- The hot face of a vacuum chuck: holds 50.8 mm wafers, and flat pieces down to 15 mm across, at up to 250 °C.
- Hold-down: at least 1.5 N at 50 kPa below atmosphere.
- Datum: centre of the joint with the heater block below, z 0.
- Block: 57.15 mm across, with a 15 mm centre bore. Two M3 screws at (0, ±14) reach 3.5 mm above z 0.
- Vacuum comes up the bore through a hollow M8x1 bolt, sealed by a copper washer 8 x 12 x 1 whose upper face is at z -8. The thread reaches 7.5 mm above that face.
- A cup of 62.5 mm bore surrounds the plate.
- The face must stay flat and be wiped with isopropanol.
- 100 a year.

At 250 °C the vacuum thread and washer seat need a metal that stays strong, and the face must stay flat. C45 steel does both. It is turned, milled, ground, lapped and nickel plated against rust.

The disc is 57.15 mm across, so a wafer has 3.2 mm of margin all round, and 6 mm thick. The M3 threads are blind and leave 0.9 mm under the face.

Suction acts in a cross of two slots, each 13 x 1.587 mm and 0.5 mm deep. A 15 mm piece covers it. Its area is 37.7 mm², which gives 1.9 N at 50 kPa. A 1.5 mm hole feeds it from the centre.

Underneath, a 14.8 mm boss, 8 mm long, reaches down to the washer. It gives the M8x1 thread 9 mm of depth and the 12 mm washer a full seat, and it keeps vacuum out of the block altogether. In the 15 mm bore it has 0.1 mm of clearance all round.

The part in CadQuery (millimetres):

```python
"""Top plate."""

import cadquery as cq

EDGE = 0.3
STAGE_D, PLATE_T = 57.15, 6  # wafer chuck for 50.8 mm wafers
PLATE_BOSS_D, PLATE_BOSS_H = 14.8, 8  # takes the hollow bolt, so that the hot part of the vacuum line is steel
CROSS_L, CROSS_W, CROSS_H, CROSS_TURN, SUCTION_D = 13, 1.587, 0.5, 35, 1.5
BOLT_D = 8
BOLT_PITCH = 1
PLATE_SCREWS = [(0, s * 14) for s in (1, -1)]
TAP_PLATE = (3, 4.3, 2.5, 5.1)
TAP_BOSS = (BOLT_D, 9, BOLT_D - BOLT_PITCH, 10.6)

plate = cq.Workplane("XY").circle(STAGE_D / 2).extrude(PLATE_T)
plate = plate.faces(">Z").edges().chamfer(EDGE)

thread, depth, core, core_depth = TAP_PLATE
plate = plate.faces("<Z").workplane().pushPoints(PLATE_SCREWS).cboreHole(core, thread, depth, core_depth)

boss = cq.Workplane("XY").circle(PLATE_BOSS_D / 2).extrude(-PLATE_BOSS_H)
plate = plate.union(boss)

for turn in (CROSS_TURN, CROSS_TURN + 90):
    groove = cq.Workplane("XY", origin=(0, 0, PLATE_T)).slot2D(CROSS_L, CROSS_W, turn).extrude(-CROSS_H)
    plate = plate.cut(groove)

thread, depth, core, core_depth = TAP_BOSS
plate = (
    plate.faces("<Z")
    .workplane(origin=(0, 0, 0))
    .hole(SUCTION_D)
    .faces("<Z")
    .workplane(origin=(0, 0, 0))
    .cboreHole(core, thread, depth, core_depth)
)

result = plate
```
